Two of these hang from the sides of a freezer box lid and keep it shut by friction on the base. That makes 200,000 a year.

**Interfaces, from the lid's centreline and the underside of its top panel**
- The skirt's outer face starts 66.16 mm from the centreline and leans in by 1.85°, set by the ends of the front skirt.
- The base's side face is upright, 64.3 mm from the centreline.
- The panel runs 131.1 mm from the rear face of the front skirt to its own rear edge.
- The lid's finished lower edge is 21.6 mm down. Paper 0.1 mm thick wraps the lower edge, the rear end and the inner face next to them.

**Function**
- Clear the base by at least 0.5 mm at the panel, and press on it by about 0.1 mm at the lower edge.
- Work at -80 °C.

With the outer face and the lean fixed, the thickness of the board decides the grip. At 1.2 mm, the inner face is about 0.66 mm clear of the base at the panel. Over the skirt's height the lean brings it in by 21.35 x tan 1.85° = 0.69 mm, and the paper adds 0.1 mm, so the rounded lower edge presses by 0.12 mm. Board of 1.5 mm would raise that to about 0.4 mm and make the lid stiff to open.

The skirt is a plain rectangle of chipboard, 130.2 x 21.35 mm, die-cut. It has no hand, so one piece serves both sides. It ends 0.9 mm short of the panel's rear edge, which leaves room for the paper to turn round its end. The 0.12 mm is less than the usual scatter of cut board, so the forming block must set the final position.

The part in CadQuery (millimetres):

```python
"""Side skirt, laid flat with a corner at the origin: x runs forward from its rear end, y down from its edge at the panel, z through the board."""

import cadquery as cq

SIZE = 133  # cryobox footprint, for rack bays of 135 to 140
LID_DEPTH = 23
SETBACK = 1.2  # the side skirts end short of the rear
BOARD = 1.2  # white-lined chipboard
PAPER = 0.1  # wraps and corner tape
GLUE = 0.05  # between the lid's boards
HINGE = 0.1  # woven tape
CEILING = PAPER + HINGE + BOARD  # wrap, hinge tape and panel: from the lid's outside to the panel's underside
LID_FRONT = SIZE / 2 - 2 * PAPER  # front skirt's outer face, under corner tape and wrap
SKIRT_REAR = SIZE / 2 - SETBACK - 2 * PAPER  # board
SKIRT_FOOT = CEILING + GLUE
SKIRT_HEIGHT = LID_DEPTH - 2 * PAPER - SKIRT_FOOT
length = SKIRT_REAR + LID_FRONT - BOARD
width = SKIRT_HEIGHT

result = cq.Workplane("XY").box(length, width, BOARD, centered=False)
```
